At the mouth of a roller deck a stop rises by 30 mm to keep totes in, and this is its outer face. Heights are from the roller axes with the stop down. The roller tops are at 19 mm, and the fixed sill outside is at 5 mm. No gap may open above the sill when the stop is up. Lowered, the strip must let totes over, and lift the front edge of a 30 kg tote that arrives up to 8 mm below the roller tops. It lies on a steel plate with M4 threads at a height of 6 mm, 50 and 114 mm to each side of the middle. Steel bars, 22 x 5 x 2 mm with a 9 mm round middle, go under the 2.2 mm screw heads. A light beam passes 11.5 mm in front of the plate. The mouth is 322 mm wide. Yearly need: 200.

Totes slide over this edge at every transfer, so I make it of polyethylene, sawn to 318 mm from 10 mm strip. That leaves 2 mm at each end of the mouth.

The top is at 15 mm, 4 mm below the rollers. The bottom is at -31, so with the stop up it is at -1, still 6 mm below the sill. That makes 46 mm of height. A bevel, 4 mm down over 7 mm of thickness, starts 8 mm below the roller tops and ramps a low tote up at about 30°.

Flat on the strip, the bars and screw heads would stand out 4.2 mm and break the beam. Each therefore lies in a pocket 4 mm deep, so the heads end 10.2 mm from the plate and pass the beam with 1.3 mm to spare. A 10 mm wide notch runs from each pocket up through the bevel. The screw holes are 4.5 mm.

CAD program (build123d, mm):

```python
"""Mouth strip. Reaches below the sill even when raised, so that no gap opens for a finger.

y points up from its lower edge, 31 mm below the roller axes with the stop down; z points outward from the steel plate.
"""

from build123d import *

CLEAR = {3: 3.4, 4: 4.5, 5: 5.5, 6: 6.6, 8: 9, 10: 11}
STRIP = (318, 46, 10)
STRIP_Z = -31
FITTING_X = (-114, -50, 50, 114)
FITTING_Z = 6
STRIP_BEVEL = (4, 7)  # lifts a load that comes from a station up to 8 mm low
POCKET, POCKET_NOTCH = (24, 6), 10  # round each fitting, and from its middle up through the bevel
POCKET_DEPTH = 4  # fittings and screw heads rise past the mouth beam without breaking it
CUT = Mode.SUBTRACT


def outline(*corners):
    """A polygon; a corner (x, y, r) is rounded."""
    with BuildSketch() as sketch:
        Polygon(*[c[:2] for c in corners], align=None)
        for x, y, *r in corners:
            if r and r[0]:
                fillet(sketch.vertices().sort_by_distance((x, y, 0))[0], r[0])
    return sketch.sketch


def holes(d, points, plane=Plane.XY, depth=1000):
    """Holes through the piece in hand, or to a depth on both sides of the plane."""
    with Locations(*[plane.location * Pos(*p) for p in points]):
        Hole(d / 2, depth)


def level(z):
    return Plane.XY.offset(z)


def strip_section():
    (_, height, thick), (drop, run) = STRIP, STRIP_BEVEL
    return [(0, 0), (height, 0), (height, thick - run), (height - drop, thick), (0, thick)]


def fitting_pocket():
    """Its origin is on the fitting's screw."""
    with BuildSketch() as sketch:
        SlotOverall(*POCKET)
        with Locations((0, POCKET_NOTCH / 2)):
            SlotOverall(2 * POCKET_NOTCH, POCKET_NOTCH, rotation=90)
    return sketch.sketch


places = [(x, FITTING_Z - STRIP_Z) for x in FITTING_X]
with BuildPart() as part:
    extrude(Plane.YZ * outline(*strip_section()), amount=STRIP[0] / 2, both=True)
    with BuildSketch(level(STRIP[2])):
        with Locations(*places):
            add(fitting_pocket())
    extrude(amount=-POCKET_DEPTH, mode=CUT)
    holes(CLEAR[4], places)

result = part.part
```
